- Holds the bevel pinion's shaft in a robot wrist, as a unit that is built on the bench and pushed in.
- Datum: the wrist housing's flat neck face; positive toward the forearm.
- Housing: aluminium, 40 mm bore, 72 mm deep, with four M4 threads 9 mm deep on a 49 mm circle at 45°. Grease must not creep out along this bore.
- Forearm side: the unit enters a 58.2 mm bore that is 20 mm long.
- Shaft: 15 mm, in two 15 × 32 × 9 mm ball bearings, from −50 to −41 mm and from −4 to +5 mm. A 20 mm spacer turns between their inner rings.
- Load: up to 200 N at the pinion's teeth, 23 mm beyond the inner bearing's middle; up to 3,000 rpm.
- Yearly need: 150.

With 46 mm between the bearings' middles and the pinion 23 mm outside them, the inner bearing takes 200 × 69 / 46 = 300 N. That is light work, so the sleeve is about alignment and not strength.

I turn it from 6061-T6 bar. It grows with the aluminium housing and keeps its fit. Both bearing seats are bored 31.988 mm, slightly tight, and 9 mm deep. Between them a 27 mm bore leaves shoulders exactly 37 mm apart for the outer rings and clears the spacer by 3.5 mm.

Outside it is 39.96 mm, a close slide in the housing, which leaves 4 mm of wall round the bearings. A flange 58 mm across and 5 mm thick sets the depth, takes four M4 screws and fits the forearm-side bore with 0.2 mm of play.

The O-ring groove lies 12 mm below the flange's seat, clear of both bearing seats, where 5 mm of wall remains under it.

CAD program (build123d, mm):

```python
"""Pinion cartridge."""

import math
from collections import namedtuple
from functools import cache
from types import SimpleNamespace as Sizes
from build123d import *

THREAD = {3: (0.5, 3.4, 6.5, 5.5, 3, 2.5), 4: (0.7, 4.5, 8, 7, 4, 3), 5: (0.8, 5.5, 9.5, 8.5, 5, 4), 6: (1, 6.6, 11, 10, 6, 5),
          8: (1.25, 9, 14, 13, 8, 6), 10: (1.5, 11, 18, 16, 10, 8), 12: (1.75, 13.5, 20, 18, 12, 10), 16: (2, 17.5, 26, 24, 16, 14), 20: (1.5,)}  # M20: fine, for fittings
PLAY = 0.04
SNUG = 0.006
LEAD_IN = 0.5
RING_WIDE, RING_DEEP = 2.7, 1.5  # the groove of a 2 mm O-ring
CARTRIDGE = Sizes(d=40, long=50, flange=58, flange_t=5, circle=49, bearing=(15, 32, 9))
CUT = Mode.SUBTRACT


def sind(a):
    return math.sin(math.radians(a))


def cosd(a):
    return math.cos(math.radians(a))


def around(circle, count, first=0, at=(0, 0)):
    """Points on a bolt circle."""
    return [(at[0] + circle / 2 * cosd(first + 360 * k / count), at[1] + circle / 2 * sind(first + 360 * k / count)) for k in range(count)]


def under(plane, z=0):
    """The plane at height z over another, facing the other way."""
    return Plane(plane.from_local_coords((0, 0, z)), plane.x_dir, -plane.z_dir)


def profile(corners, inset=0):
    """A polygon through (x, y) or (x, y, corner radius), set in by inset."""
    points = [Vector(*c[:2]) for c in corners]
    way = math.copysign(1, sum(a.cross(b).Z for a, b in zip(points, points[1:] + points[:1])))
    moved, radii = [], []
    for k, c in enumerate(corners):
        a, b = (points[k] - points[k - 1]).normalized(), (points[(k + 1) % len(points)] - points[k]).normalized()
        moved.append(points[k] + Vector(0, 0, way).cross(a + b) * (inset / (1 + a.dot(b))))
        radii.append(max(c[2] - math.copysign(1, way * a.cross(b).Z) * inset, 3) if len(c) > 2 else 0)
    with BuildSketch() as outline:
        Polygon(*moved[::int(way)], align=None)
        for point, radius in zip(moved, radii):
            if radius:
                fillet(outline.vertices().sort_by_distance(point)[0], radius)
    return outline.sketch


def turned(outline, plane=Plane.XY):
    """An outline of (diameter, z) revolved about a plane's normal."""
    with BuildPart() as body:
        revolve(Plane.XZ * profile([(d / 2, z) for d, z in outline]), Axis.Z)
    return body.part.transform_shape(plane.reverse_transform)


def disc(d, start, end, plane=Plane.XY, bore=0):
    return turned([(bore, start), (d, start), (d, end), (bore, end)], plane)


Holes = namedtuple("Holes", "plane points kind d depth bore sunk", defaults=(0, 0))


def clear(plane, points, m, depth, sunk=0):
    return Holes(plane, points, "plain", THREAD[m][1], depth, THREAD[m][2] if sunk else 0, sunk)


def drill_for(holes):
    """The drill's diameter, and how deep its full diameter goes."""
    if holes.kind == "tapped":
        return round(holes.d - THREAD[holes.d][0] + 0.001, 1), holes.depth + 2 * THREAD[holes.d][0]
    return (holes.d - 0.2, holes.depth + 0.15) if holes.kind == "reamed" else (holes.d, holes.depth)


def drilled(*groups):
    """What the drills, taps and reamers take away."""
    tools = []
    for holes in groups:
        d, deep = drill_for(holes)
        outline = [(0, 3), (holes.bore, 3), (holes.bore, -holes.sunk), (holes.d, -holes.sunk)] if holes.sunk else [(0, 1), (holes.d, 1)]
        outline += [(holes.d, -holes.depth)] + ([(d, -holes.depth), (d, -deep)] if deep > holes.depth else []) + [(0, -deep - 0.3 * d)]
        tool = turned(outline).solid()
        tools += [Location(holes.plane) * Pos(*place) * tool for place in holes.points]
    return tools


def seat(plane, steps):
    """A stepped bore of (diameter, depth) against the plane's normal, with a lead-in at its mouth."""
    outline, top = [(0, 1), (steps[0][0] + 2 * LEAD_IN + 2, 1), (steps[0][0], -LEAD_IN), (steps[0][0], -steps[0][1])], steps[0][1]
    for d, deep in steps[1:]:
        outline, top = outline + [(d + 2 * LEAD_IN, -top), (d, -top - LEAD_IN), (d, -deep)], deep
    return turned(outline + [(0, -top)], plane)


def ring_groove(bore, z):
    """Round a spigot, for the 2 mm O-ring that seals it in its bore."""
    return disc(bore + 2, z - RING_WIDE / 2, z + RING_WIDE / 2, bore=bore - 2 * RING_DEEP)


_c = CARTRIDGE
CARTRIDGE_OUT = [(_c.d - PLAY - 1, -_c.long), (_c.d - PLAY, 0.5 - _c.long), (_c.d - PLAY, 0), (_c.flange, 0), (_c.flange, _c.flange_t - 1), (_c.flange - 2, _c.flange_t)]
CARTRIDGE_STEPS = [(_c.bearing[1] - 2 * SNUG, _c.bearing[2]), (_c.bearing[1] - 5, _c.long)]
CARTRIDGE_HOLES = clear(Plane.XY.offset(_c.flange_t), around(_c.circle, 4, 45), 4, _c.flange_t + 0.5)
CARTRIDGE_RING = -12


@cache
def make_pinion_cartridge():
    with BuildPart() as sleeve:
        add(turned([(0, -_c.long), *CARTRIDGE_OUT, (0, _c.flange_t)]))
        add(seat(Plane.XY.offset(_c.flange_t), CARTRIDGE_STEPS), mode=CUT)
        add(seat(under(Plane.XY, -_c.long), CARTRIDGE_STEPS[:1]), mode=CUT)
        add(ring_groove(_c.d, CARTRIDGE_RING), mode=CUT)
        add(drilled(CARTRIDGE_HOLES), mode=CUT)
    return sleeve.part


result = make_pinion_cartridge()
```
